The foreline of an oil diffusion pump ends in this flange, which faces up and takes the backing line. Depths are from the sealing face.
- Backing line: 1.5 inch ASA, flat face, 127 mm outside, four 16 mm holes on 98.4 mm, at 45° to the foreline's plane. M12 bolts with 27 mm washers.
- Seal: an FKM O-ring, 59.7 x 5.33 mm, carried here.
- Riser: stainless 304 tube, 50.8 mm outside and 46.8 mm bore, comes from below and ends at 8 mm.
- An oil baffle, 45 mm in diameter, hangs in the riser from a strip of 55 x 12 x 1.5 mm with round ends. The strip lies across the bore below the sealing face and may not turn. The baffle lifts out once the line is off.
- Up to 0.5 Torr and silicone oil vapour inside, 1 bar outside.
- We need 400 a year.

Besides the joint to the backing line, this flange has to carry the baffle. It is turned from 304 bar, which welds to the riser, and is 127 mm across and 16 mm thick. The washers reach 98.4/2 + 13.5 = 62.7 mm from the axis, exactly to the edge chamfer.

The baffle's strip lies in a round-ended notch of 55.4 x 12.4 mm, which stops it turning. It rests on 4.1 mm of metal at each end. The notch is 1.8 mm deep, so the 1.5 mm strip stays 0.3 mm below the face and cannot hold the joint open.

The O-ring groove starts at 59.2 mm diameter, which leaves a 1.9 mm land beyond the notch. Its depth of 4.1 mm squeezes the cord by 1.23 / 5.33 = 23%.

At the back the riser enters a socket 8 mm deep, with 0.35 mm of play for welding. The bore is 46.8 mm like the riser's, so the baffle passes with 0.9 mm a side. The riser's end is welded from inside, and the bead must leave the baffle room. The baffle passes it only on its way in and out, when the strip is clear of the notch and the baffle can centre itself. The socket lets the riser shift by 0.175 mm, which narrows the way to 46.8 - 0.175 = 46.625 mm, or 0.81 mm a side. The bead may stand at most 0.5 mm into the bore, which leaves 0.3 mm a side, and a higher one is dressed down before the baffle goes in.

CAD program (CadQuery, mm):

```python
"""Foreline flange, drawn upside down: the sealing face looks down, and z is the depth from it."""

import cadquery as cq

WELD_PLAY = 0.35  # on the diameter, where spun, cut or drawn pieces are welded in
WALL = 2
FORE_D = 50.8
FLANGE_D = 127
FLANGE_T = 16
FLANGE_PCD = 98.4
FLANGE_HOLE = 16
FLANGE_HOLES = 4
FLANGE_SOCKET = 8
FORE_GROOVE = (66, 6.8, 4.1)
CARRIER_L = 55
CARRIER_W = 12
CARRIER_PLAY = 0.4
CARRIER_SEAT = 1.8


def ring(outside, bore, height):
    return cq.Workplane("XY").circle(outside / 2).circle(bore / 2).extrude(height)


def flange(d, thickness, bore, socket_d, socket, circle, hole, holes, groove=None):
    """A bolted flange with its sealing face on z = 0 and a pipe socket behind."""
    body = (
        cq.Workplane("XY")
        .circle(d / 2)
        .extrude(thickness)
        .edges("%CIRCLE")
        .chamfer(0.8)
        .faces(">Z")
        .workplane()
        .cboreHole(bore, socket_d, socket)
        .polarArray(circle / 2, 180 / holes, 360, holes)
        .hole(hole)
    )
    if groove:
        mean, width, depth = groove
        body = body.cut(ring(mean + width, mean - width, depth))
    return body


carrier_seat = (
    cq.Workplane("XY")
    .slot2D(CARRIER_L + CARRIER_PLAY, CARRIER_W + CARRIER_PLAY)
    .extrude(CARRIER_SEAT)
)

result = flange(
    FLANGE_D,
    FLANGE_T,
    FORE_D - 2 * WALL,
    FORE_D + WELD_PLAY,
    FLANGE_SOCKET,
    FLANGE_PCD,
    FLANGE_HOLE,
    FLANGE_HOLES,
    FORE_GROOVE,
).cut(carrier_seat)
```
